- The lid of a pocket quadcopter: covers the folded arms and keeps the camera's pins down. Datum: belly centre, z up, nose −y; mm.
- Chassis towers at (±13, ±44) end at z 17, each with a locating socket 1 deep and 3.45 wide at its floor. Screws 1.4 x 6 come from below, heads at z 15.
- Arms pass both sides out to y ±58.2 at z 7. Propeller hubs swing in near y ±8, up to z 19.1.
- Pivot discs at (±25.5, ±51) have round tops 5.2 across, z 15.75 to 17.95, to be steadied.
- Camera pins 1.8 diameter at y −62.5, z 9.2, in cradles at x ±5.25 to ±6.55. Its 8.6 mm snout reaches 6.9 ahead and tilts 30° down.
- Lamps shine out at (±22.4, z 8.35) and at the tail, z 4.4.
- A trim strip has six 1.6 mm pegs at x ±4.5, y −41, 5 and 41, and a push button at y 21.
- Handled and dropped. 200,000 a year.

The lid must be light and let four arms swing through its flanks. I mould it in ABS with 1 mm walls, 132.9 x 64.4 mm in plan, and cut one long arch in each side. The arch rises to z 19.9 at mid-length, which clears the hubs. The tool opens vertically, and slides form the camera, eye and tail windows.

All fixings hang from the roof. Four bosses take the screws. Four rings surround the pivot discs with about 0.23 mm of room each side, so a post that is knocked leans on the lid. Two ribs come down to z 9.25 and close the camera's bearings.

Four panels stand 0.6 mm proud, each with a recess 0.3 mm deep. Cores behind them bring the wall back to 1.0 mm under the recess and 1.3 mm beside it, but they reach only from x 15.5 to 27 and out to y ±45. The rest, about half of each panel, stays 1.6 mm thick. The six peg holes are 1.8 mm wide. An opening of 15 x 18.5 mm under the button lets it bend.

The part in build123d (millimetres):

```python
"""Top shell."""

import functools
import math
from bisect import bisect
from itertools import accumulate
from build123d import *

WALL = 1.0
DRAFT = 0.6
GLUE_GAP = 0.05
PILOT_D = 1.1
BOSS_D = 3.2
LID_HALF_W, LID_HALF_L, LID_TOP = 32.2, 66.45, 25.95
LID_BOW, LID_CROWN = 4.4, 3.5  # how far the ends fall back, and the top falls off, toward the sides
LID_FULLNESS, LID_LEAN, LID_EDGE_R = (9, 2.5), 2.2, 2.2  # powers of the side profile, its draft, the side edges
ARCH = [(58.8, -1, 0), (58.0, 15.5, 5), (48, 19.9, 24)]  # side opening: y, z and radius of each corner
CORNER_R = 2.2  # the shell's four lower corners
PANEL_H, RECESS_H = 0.6, 0.3
PANEL = [(12.15, 8.3), (28.3, 20.3), (28.3, 52.4), (21.7, 55.2), (12.15, 63.0)]
RECESS = [(15.5, 8), (24.3, 14), (24.3, 35.8), (15.5, 28.6)]
EYE_X, EYE_Z, EYE_W, EYE_H, EYE_TILT = 22.4, 8.35, 14, 4, 3
TAIL_Z, TAIL_W, TAIL_H = 4.4, 22, 3.2
SHELL_PILOT_TOP = 23.8
PANEL_CORE = [(15.5, 12), (27, 21), (27, 45), (17.5, 45), (15.5, 40)]  # thins the wall behind each panel
SHELL_WINDOWS = [(-18, 13, 34), (20, 15, 18.5)]  # under the strip: y, width, length
PEGS = [(x, y) for x in (-4.5, 4.5) for y in (-41, 5, 41)]
PEG_HOLE_D = 1.8
PEG_PAD_D = 4
PEG_PAD_Z = 23.8
LOBE_STEP_Y = 58.4
TOWERS = [(x, y) for x in (-13, 13) for y in (-44, 44)]
TOWER_SEAT_Z = 15
PIVOT_X, PIVOT_Y, ARM_Z, SPLAY = 25.5, 51, 7, 13.5
FRONT_FOLD, REAR_FOLD = 102, 110
KEY_H = 1.2
DISC_GAP = 0.25
CUP_D = 5.2
CUP_PLAY = 0.4
PAD_TOP = 6.3
CAMERA_Y, CAMERA_Z, TILT = -62.5, 9.2, 30
SNOUT_R = 4.3
SNOUT_L = 6.9
SNOUT_CHAMFER = 0.25
PIN_D = 1.8
PIN_PLAY = 0.2
CRADLE_X = (5.25, 6.55)
CRADLE_HALF_L = 2
WINDOW_HALF_W, WINDOW_TOP, WINDOW_R = 4.7, 14.7, 1.5
WINDOW_SILL = CAMERA_Z - (SNOUT_L - SNOUT_CHAMFER) * math.sin(math.radians(TILT)) - SNOUT_R * math.cos(math.radians(TILT)) - 0.1  # clears the tilted lens
ARMS = [
    ("front left", -SPLAY, 1, FRONT_FOLD, -1, -2),
    ("front right", 180 + SPLAY, -1, FRONT_FOLD, 1, 3),
    ("rear left", SPLAY, -1, REAR_FOLD, 1, 0),
    ("rear right", 180 - SPLAY, 1, REAR_FOLD, -1, 1),
]
POST_TOP = ARM_Z + PAD_TOP + DISC_GAP
DISC_H = KEY_H + WALL


def tan(degrees):
    return math.tan(math.radians(degrees))


def polar(radius, degrees):
    return radius * math.cos(math.radians(degrees)), radius * math.sin(math.radians(degrees))


def pivot(heading):
    x, y = polar(1, heading)
    return math.copysign(PIVOT_X, x), math.copysign(PIVOT_Y, y)


def peg(x, y, root, tip, d, draft=DRAFT):
    """A round boss or core pin from height root to height tip, d across at its tip and drafted."""
    stand = Plane((x, y, root), x_dir=(1, 0, 0), z_dir=(0, 0, tip - root))
    return Solid.make_cone(d / 2 + abs(tip - root) * tan(draft), d / 2, abs(tip - root), stand)


def rib(x, y, root, tip, width, length, draft=DRAFT):
    """A rib or core from height root to height tip, width x length at its tip and drafted."""
    more = 2 * abs(tip - root) * tan(draft)
    ends = [Wire.make_rect(width + m, length + m, Plane.XY.offset(z)).moved(Pos(x, y)) for z, m in ((root, more), (tip, 0))]
    return Solid.make_loft(ends, ruled=True)


def rod(start, way, d, length):
    return Solid.make_cylinder(d / 2, length, Plane(start, z_dir=way))


def lid_section(x, out):
    """The side profile of the shell at x, moved outward by out."""
    along, up = LID_FULLNESS

    def spot(turn, at_x):
        share = (at_x / LID_HALF_W) ** 2
        z = (LID_TOP - LID_CROWN * share) * math.sin(turn) ** (2 / up)
        return Vector(at_x, (LID_HALF_L - LID_BOW * share - z * tan(LID_LEAN)) * abs(math.cos(turn)) ** (2 / along), z)

    turns = [math.pi / 4 * (1 - math.cos(math.pi * k / 600)) for k in range(601)]
    fine = [spot(t, 0) for t in turns]
    run = [0, *accumulate((b - a).length for a, b in zip(fine, fine[1:]))]
    half = []
    for k in range(16):
        i = bisect(run, run[-1] * k / 16) - 1
        normal = (spot(turns[i], x + 1) - spot(turns[i], x - 1)).cross(spot(turns[i + 1], x) - spot(turns[i], x)).normalized()
        flat = Vector(0, -normal.Y, -normal.Z * bool(k))
        half.append(spot(turns[i], x) + flat * (out / flat.dot(flat)))
    share = (x / LID_HALF_W) ** 2
    summit = Vector(x, 0, LID_TOP - LID_CROWN * share + out * math.hypot(1, 2 * LID_CROWN * x / LID_HALF_W**2))
    points = [*half, summit, *(Vector(x, -p.Y, p.Z) for p in reversed(half))]
    ways = [Vector(0, -tan(LID_LEAN), way) * (half[1].Z - half[0].Z) for way in (1, -1)]
    crown = Edge.make_spline(points, ways, parameters=list(range(len(points))), scale=False)
    return Wire([crown, Edge.make_line(points[-1], points[0])])


@functools.cache
def crown(out):
    """All that lies under the shell's top face moved outward by out; wider than the shell."""
    return Solid.make_loft([lid_section(k * (LID_HALF_W + 2) / 2, out) for k in range(-2, 3)])


@functools.cache
def lid(out):
    """The crown with its drafted sides and rounded side edges."""
    half_w = LID_HALF_W + out
    with BuildPart() as body:
        with BuildSketch(Plane.XZ):
            Polygon((-half_w, 0), (half_w, 0), (half_w - 30 * tan(DRAFT), 30), (30 * tan(DRAFT) - half_w, 30), align=None)
        extrude(amount=2 * LID_HALF_L, both=True)
        add(crown(out), mode=Mode.INTERSECT)
        fillet([e for e in body.edges() if e.bounding_box().max.Z > 1], LID_EDGE_R + out)
    return body.part


@functools.cache
def side_opening():
    """The arch in both sides through which the arms fold."""
    corners = [*((y, z) for y, z, _ in ARCH), *((-y, z) for y, z, _ in reversed(ARCH))]
    with BuildPart() as arch:
        with BuildSketch(Plane.YZ) as outline:
            Polygon(*corners, align=None)
            for y, _, radius in ARCH[1:]:
                fillet([v for v in outline.vertices() if abs(abs(v.X) - y) < 0.01], radius)
        extrude(amount=2 * LID_HALF_W, both=True)
    return arch.part


@functools.cache
def corner_rounds():
    """What is taken off the shell's lower corners, as seen from the nose."""
    edge = LID_HALF_W + 0.05
    with BuildPart() as rounds:
        with BuildSketch(Plane.XZ):
            with BuildLine():
                foot, head = (edge - CORNER_R * 0.8, 0), (edge, CORNER_R * 0.8)
                Polyline(foot, (edge + 1, 0), head)
                RadiusArc(head, foot, CORNER_R)
            make_face()
            mirror(about=Plane.YZ)
        extrude(amount=2 * LID_HALF_L, both=True)
    return rounds.part


@functools.cache
def camera_window():
    with BuildPart() as window:
        with BuildSketch(Plane.XZ.offset(-CAMERA_Y - 3)) as outline:
            with Locations((0, WINDOW_SILL)):
                Rectangle(2 * WINDOW_HALF_W, WINDOW_TOP - WINDOW_SILL, align=(Align.CENTER, Align.MIN))
            fillet(outline.vertices().group_by(Axis.Y)[0], WINDOW_R)
        extrude(amount=30)
    return window.part


@functools.cache
def eye_window(side, more=0.0):
    """The almond of an eye, run through the nose."""
    half_w, half_h = EYE_W / 2 + more, EYE_H / 2 + more
    end_r = 0.72 * EYE_H / 2 + more
    flank_r = ((half_w - end_r) ** 2 + half_h**2 - end_r**2) / (2 * (half_h - end_r))
    turn = math.degrees(math.asin((half_w - end_r) / (flank_r - end_r)))
    x, z = polar(end_r, 90 - turn)
    x += half_w - end_r
    with BuildPart() as window:
        with BuildSketch(Plane.XZ.offset(LOBE_STEP_Y - 1)):
            with BuildLine(Plane.XY * Location((side * EYE_X, EYE_Z), side * EYE_TILT)):
                for way in (1, -1):
                    ThreePointArc((way * x, way * z), (0, way * half_h), (-way * x, way * z))
                    ThreePointArc((way * x, -z), (way * half_w, 0), (way * x, z))
            make_face()
        extrude(amount=30)
    return window.part


@functools.cache
def tail_window(more=0.0):
    with BuildPart() as window:
        with BuildSketch(Plane.XZ.offset(-LOBE_STEP_Y)):
            with Locations((0, TAIL_Z)):
                SlotOverall(TAIL_W + 2 * more, TAIL_H + 2 * more)
        extrude(amount=-30)
    return window.part


@functools.cache
def four_times(corners):
    """An outline in plan, run up through the shell in each of its four quarters."""
    with BuildPart() as prisms:
        with BuildSketch(Plane.XY.offset(ARM_Z)):
            Polygon(*corners, align=None)
            mirror(about=Plane.XZ)
            mirror(about=Plane.YZ)
        extrude(amount=LID_TOP)
    return prisms.part


def panel_cores(more=0.0):
    return four_times(tuple(PANEL_CORE)) & crown(RECESS_H - WALL + more)


panels = (four_times(tuple(PANEL)) & crown(PANEL_H)) - (four_times(tuple(RECESS)) - crown(RECESS_H))
with BuildPart() as fittings:
    add([peg(x, y, LID_TOP, TOWER_SEAT_Z + WALL, BOSS_D) for x, y in TOWERS])
    add([peg(x, y, LID_TOP, PEG_PAD_Z, PEG_PAD_D) for x, y in PEGS])
    for side in (-1, 1):
        add(rib(side * sum(CRADLE_X) / 2, CAMERA_Y + CRADLE_HALF_L - 3, LID_TOP, CAMERA_Z + GLUE_GAP, CRADLE_X[1] - CRADLE_X[0] - 0.1, 6))
    add(rod((-10, CAMERA_Y, CAMERA_Z), (1, 0, 0), PIN_D + PIN_PLAY, 20), mode=Mode.SUBTRACT)
    mouth = POST_TOP + DISC_H + 0.4
    for x, y in (pivot(arm[1]) for arm in ARMS):
        add(peg(x, y, LID_TOP, mouth, CUP_D + CUP_PLAY + 2.2))
        add([peg(x, y, mouth, LID_TOP, CUP_D + CUP_PLAY - 0.15), peg(x, y, mouth, mouth + 0.4, CUP_D + CUP_PLAY - 0.1, 35)], mode=Mode.SUBTRACT)
    add(crown(-WALL / 2), mode=Mode.INTERSECT)
with BuildPart() as shell:
    add(lid(0))
    add(panels)
    add(lid(-WALL), mode=Mode.SUBTRACT)
    add(panel_cores(), mode=Mode.SUBTRACT)
    add(side_opening(), mode=Mode.SUBTRACT)
    add(corner_rounds(), mode=Mode.SUBTRACT)
    add([camera_window(), eye_window(1), eye_window(-1), tail_window()], mode=Mode.SUBTRACT)
    add(fittings.part)
    with BuildSketch(Plane.XY.offset(PEG_PAD_Z - 1)):
        for y, width, length in SHELL_WINDOWS:
            with Locations((0, y)):
                RectangleRounded(width, length, 2)
        with Locations(*PEGS):
            Circle(PEG_HOLE_D / 2)
    extrude(amount=LID_TOP, mode=Mode.SUBTRACT)
    add([peg(x, y, TOWER_SEAT_Z, SHELL_PILOT_TOP, PILOT_D - 0.1) for x, y in TOWERS], mode=Mode.SUBTRACT)

result = shell.part
```
